A robot arm's first joint needs a base that bolts to a pedestal.

Datum: the arm's axis on the pedestal's top, y rearward.
- Pedestal: M8 threads on a 170 mm circle at 45°. Fixed 8 mm pins at y ±85 stand 9 mm proud; their spacing may vary slightly. Stay within 104 mm of the axis, clear of other screws.
- Joint: a spigot 138 mm across and 16 mm long enters from above, its shoulder at z 35.5. Eight radial M6 threads lie 8 mm below the shoulder, the first at 22.5° from x. A 4 mm pin on its +y side, at the same height, stands out 3 mm. On its +x side a slot 8 mm wide, open at the spigot's lower end and 10 mm high, passes the service connector's lead.
- Above the shoulder the joint is 158 mm across. From z 43 up, a branch reaches out past 100 mm on one side and turns with the joint.
- An M12 × 1 service connector faces +x; its plug is 16 mm across over its first 18 mm, then 18 mm.
- Cables pass the middle: 50 mm at least.
- Tilting and twisting moments: 430 N m each.
- Indoors, IP54. 120 a year.

Nearly every face is round about one axis, so the foot is turned from 6061-T6 aluminium, then milled and drilled. Seat and mounting face stay true to each other.

A flange 190 mm across and 16 mm thick carries a ring of 154 mm, bored to 138 mm for the spigot. Eight countersunk M6 screws pass its 8 mm wall. Under the tilting moment the most loaded one takes 4 × 430 / (8 × 0.138) = 1.6 kN. A slot 4.05 mm wide, open at the top, clocks the joint by its pin.

The M8 heads lie in pockets 15 mm wide on 10 mm floors. Their centres are 85 mm out, so a key passes the body of the joint above, which ends at 79 mm, once the joint's branch is turned away from the screw.

The front pedestal pin enters a reamed hole; the rear one enters an 8.05 × 11 mm slot along their line, which takes up spacing errors. The connector's thread is at z 25, so its plug clears the flange by 1 mm. The 70 mm bore passes the cables, and paint finishes the outside.

Unsealed, the foot would miss IP54 at the connector, the clocking slot, the joint's shoulder and the M6 screws. The connector's flat collar on a round wall would leave 0.4 mm open at its sides, so a flat 17 mm across and 0.5 mm deep surrounds the thread. It seats a rubber sealing ring 16 mm across and 1 mm thick.

The clocking slot runs right through the wall, with only the spigot's sliding fit behind it, so it is filled with silicone sealant. Before the joint goes in, put a thin bead of the sealant round the spigot, close under the shoulder. The 0.5 mm chamfer at the bore's mouth takes it up, so the shoulder still seats on metal. Once the joint is in and screwed, cover the M6 heads with sealant and fill the slot, but only level with the ring's top, as the joint turns 1 mm above it.

The part in FreeCAD (millimetres):

```python
"""Foot."""

import math

import FreeCAD as App
import Part
from FreeCAD import Vector

CLEAR = {3: 3.4, 4: 4.5, 5: 5.5, 6: 6.6, 8: 9, 10: 11, 12: 13.5}
SUNK_HEAD = 2.24  # ISO 10642 head, in diameters
PIN_SLOT = (11, 8.05)
FOOT_D, FOOT_PCD, FOOT_T, FOOT_BORE, FOOT_PIN, FOOT_PLUG_Z = 190, 170, 10, 70, 8, 25  # arm foot: four M8 and two pins on PCD 170
FOOT_RIM, FOOT_POCKET = 16, 15
FOOT_PLUG_FLAT = (17, 0.5)  # across and deep: the seat of the connector's sealing ring
SHOULDER_H = 120
SEAM_GAP = 1
KEY_SLOT = 4.05
KEY_ANGLE = 90

seam, branch_r = 84, 77
socket, spigot = 138, 16
radial, radial_m = 8, 6
output_z = -SEAM_GAP / 2 - seam
FOOT_H = SHOULDER_H + output_z
ORIGIN, UP, RIGHT = Vector(0, 0, 0), Vector(0, 0, 1), Vector(1, 0, 0)


def polar(r, angle):
    return r * math.cos(math.radians(angle)), r * math.sin(math.radians(angle))


def ring(count, d):
    return [polar(d / 2, 180 / count + 360 * k / count) for k in range(count)]


def around(shape, count):
    """Copies of a shape that lies on +x, spread round z from half a step on."""
    return [shape.rotated(ORIGIN, UP, 180 / count + 360 * k / count) for k in range(count)]


def turn(corners):
    """Revolves the half section through corners (radius, z) or (radius, z, chamfer) about z."""
    points = []
    for before, here, after in zip(corners[-1:] + corners[:-1], corners, corners[1:] + corners[:1]):
        spot = Vector(here[0], 0, here[1])
        if len(here) > 2:
            for other in (before, after):
                points.append(spot + (Vector(other[0], 0, other[1]) - spot).normalize() * here[2])
        else:
            points.append(spot)
    face = Part.Face(Part.makePolygon(points + points[:1]))
    return face.revolve(ORIGIN, UP, 360)


def slot(centres, width, height):
    """An upright slot along x, centred on the origin."""
    a, b = centres / 2, width / 2
    wire = Part.Wire([
        Part.LineSegment(Vector(-a, -b, 0), Vector(a, -b, 0)).toShape(),
        Part.Arc(Vector(a, -b, 0), Vector(a + b, 0, 0), Vector(a, b, 0)).toShape(),
        Part.LineSegment(Vector(a, b, 0), Vector(-a, b, 0)).toShape(),
        Part.Arc(Vector(-a, b, 0), Vector(-a - b, 0, 0), Vector(-a, -b, 0)).toShape(),
    ])
    return Part.Face(wire).extrude(Vector(0, 0, height))


def socket_fixings():
    """A socket's radial screws, and the slot for the spigot's pin."""
    d, sink = CLEAR[radial_m], SUNK_HEAD * radial_m + 2 * 0.35
    z, start, neck = FOOT_H - spigot / 2, socket / 2 - 1, branch_r - (sink - d) / 2
    shank = Part.makeCylinder(d / 2, neck - start, Vector(start, 0, z), RIGHT)
    head = Part.makeCone(d / 2, sink / 2 + 0.5, branch_r + 0.5 - neck, Vector(neck, 0, z), RIGHT)
    key_slot_depth = spigot / 2 + 3
    key = Part.makeBox(branch_r - socket / 2 + 2, KEY_SLOT, spigot,
                       Vector(socket / 2 - 1, -KEY_SLOT / 2, FOOT_H - key_slot_depth))
    return around(shank.fuse(head), radial) + [key.rotated(ORIGIN, UP, KEY_ANGLE)]


r = socket / 2
foot = turn([(FOOT_BORE / 2, 0, 1), (FOOT_D / 2, 0, 0.5), (FOOT_D / 2, FOOT_RIM, 1.5), (branch_r, FOOT_RIM), (branch_r, FOOT_H, 0.5), (r, FOOT_H, 0.5),
             (r, FOOT_H - spigot - 1), (r - 3, FOOT_H - spigot - 1), (r - 3, 6), (FOOT_BORE / 2, 6, 1)])

pocket = slot(20, FOOT_POCKET, FOOT_RIM).translated(Vector(FOOT_PCD / 2 + 10, 0, FOOT_T))
foot = foot.cut(around(pocket, 4))
foot = foot.cut([Part.makeCylinder(CLEAR[8] / 2, FOOT_T + 2, Vector(x, y, -1)) for x, y in ring(4, FOOT_PCD)])

rear_pin, front_pin = ring(2, FOOT_PCD)
foot = foot.cut(Part.makeCylinder((FOOT_PIN + 0.03) / 2, FOOT_RIM + 2, Vector(*front_pin, -1)))
length, width = PIN_SLOT
pin_slot = slot(length - width, width, FOOT_RIM + 2).rotated(ORIGIN, UP, 90)
foot = foot.cut(pin_slot.translated(Vector(*rear_pin, -1)))

foot = foot.cut(socket_fixings())  # sealant fills the slot and covers the screws once the joint is in

flat, sunk = FOOT_PLUG_FLAT
foot = foot.cut(Part.makeCylinder(flat / 2, 2 * sunk, Vector(branch_r - sunk, 0, FOOT_PLUG_Z), RIGHT))
foot = foot.cut(Part.makeCylinder(12 / 2, branch_r - r + 2, Vector(r - 1, 0, FOOT_PLUG_Z), RIGHT))  # M12 x 1 connector

result = foot
Part.show(result)
```
